Keep a control board's solder side from touching the steel wall behind it. The board carries 48 V, measures 75 × 134 mm and stands with its underside 4.8 mm off the wall. Solder tails reach down about 3 mm, and a loose clipping could bridge the rest.

With the origin at the board's centre, five standoffs, 4.2 mm in diameter, rise from the wall at (−31.5, ±61), (4.5, −61), (31.5, 61) and (6.5, −1). They are fitted before this part. Air around it reaches 55 °C, and anything plastic near the supply must be flame retardant. One goes in each of 3,000 trays a year.

A film on the wall is enough, since the tails already clear the steel by 1.8 mm and only clippings or a bent tail could bridge the gap. I use 0.5 mm polycarbonate of V0 grade with an adhesive back. It leaves 4.3 mm under the board.

The outline matches the board, 75 × 134 with 2 mm corners, so every tail has film behind it. The five holes are 5 mm, which gives 0.4 mm round each standoff: enough to drop the film over all five by hand, with little bare steel showing. It is cut on a steel-rule die.

The model, in OpenSCAD:

```openscad
// Insulator. The board's centre lies at x = 54.5, y = 0; the adhesive face is z = 0, against the wall.

$fn = 96;

PCB_R = 2;
BOARD_Y0 = 17;
BOARD_Y1 = 92;
BOARD_H = 134;
BOARD_HOLES = [[23, -61], [23, 61], [59, -61], [86, 61], [61, -1]];
FILM_T = 0.5;
FILM_HOLE = 5;

module board_outline() {
    translate([(BOARD_Y0 + BOARD_Y1) / 2, 0])
        offset(r = PCB_R)
            square([BOARD_Y1 - BOARD_Y0 - 2 * PCB_R, BOARD_H - 2 * PCB_R], center = true);
}

linear_extrude(height = FILM_T)
    difference() {
        board_outline();
        for (p = BOARD_HOLES)
            translate(p)
                circle(d = FILM_HOLE);
    }
```
